- Sets the play of a pair of taper roller bearings in a robot's wrist.
- Sits in a Ø47 bore, between the outer ring of one 32005 bearing and a steel plate that is screwed over the bore.
- The bearing's outer ring lies nominally 2 mm below the bore's mouth. Tolerances of wrist, shaft and bearings add up, so the real gap differs from robot to robot.
- The bearing's inner ring, Ø30 at that end, stands still while the wrist turns. It must not be touched.
- Up to about 1 kN along the axis.
- Grease inside; 200 a year.

The width has to match each wrist, so the part is a plain ring that is easy to grind. It is turned from C45 tube and parted off, and its faces are ground to the width measured at assembly, nominally 2 mm. A threaded adjuster would need a fine thread in the wrist and a lock.

The outside is Ø46.8, so it drops into the Ø47 bore by hand. The inside is Ø40. It presses only on the outer ring and stays 5 mm clear of the inner one all round.

That leaves a face of about 460 mm², and 1 kN on it is only 2 MPa. Steel is chosen because it keeps the ground width: a soft shim would settle, and the bearings would gain play.

The model, in build123d:

```python
"""Preload ring."""

import math
from build123d import *

def sin(angle):
    return math.sin(math.radians(angle))


def tan(angle):
    return math.tan(math.radians(angle))


WRIST_HALF = 56
TAPER_D = 47
TAPER_WIDTH = 15
TAPER_Y = 39


def corner_path(corners):
    """Corners (x, y), or (x, y, radius), or (x, y, -chamfer), as runs of one point, two (a chamfer) or three (an arc)."""
    runs = []
    for before, here, after in zip([corners[-1], *corners], corners, [*corners[1:], corners[0]]):
        p, size = Vector(*here[:2]), here[2] if len(here) > 2 else 0
        a, b = (Vector(*before[:2]) - p).normalized(), (Vector(*after[:2]) - p).normalized()
        half = a.get_angle(b) / 2
        if size > 0:
            runs.append([p + a * (size / tan(half)), p + (a + b).normalized() * (size / sin(half) - size), p + b * (size / tan(half))])
        else:
            runs.append([p - a * size, p - b * size] if size else [p])
    return runs


def outline(corners):
    """The face inside corner_path, looking along +z."""
    if sum(a[0] * b[1] - a[1] * b[0] for a, b in zip(corners, [*corners[1:], corners[0]])) < 0:
        corners = corners[::-1]
    runs, edges = corner_path(corners), []
    for run, following in zip(runs, [*runs[1:], runs[0]]):
        if len(run) > 1:
            edges.append(Edge.make_line(*run) if len(run) == 2 else Edge.make_three_point_arc(*run))
        if (following[0] - run[-1]).length > 1e-6:
            edges.append(Edge.make_line(run[-1], following[0]))
    return Face(Wire(edges))


def turn(corners, about=Plane.XY, mode=Mode.ADD):
    """Revolves corners (radius, height) about a plane's normal."""
    revolve(Plane(about.origin, about.x_dir, -about.y_dir) * outline(corners), Axis(about.origin, about.z_dir), mode=mode)


PRELOAD_THICK = WRIST_HALF - TAPER_Y - TAPER_WIDTH
PRELOAD_PROFILE = [(20, 0), (TAPER_D / 2 - 0.1, 0), (TAPER_D / 2 - 0.1, PRELOAD_THICK), (20, PRELOAD_THICK)]

with BuildPart() as ring:  # ground to suit, it sets the wrist bearings
    turn(PRELOAD_PROFILE)

result = ring.part
```
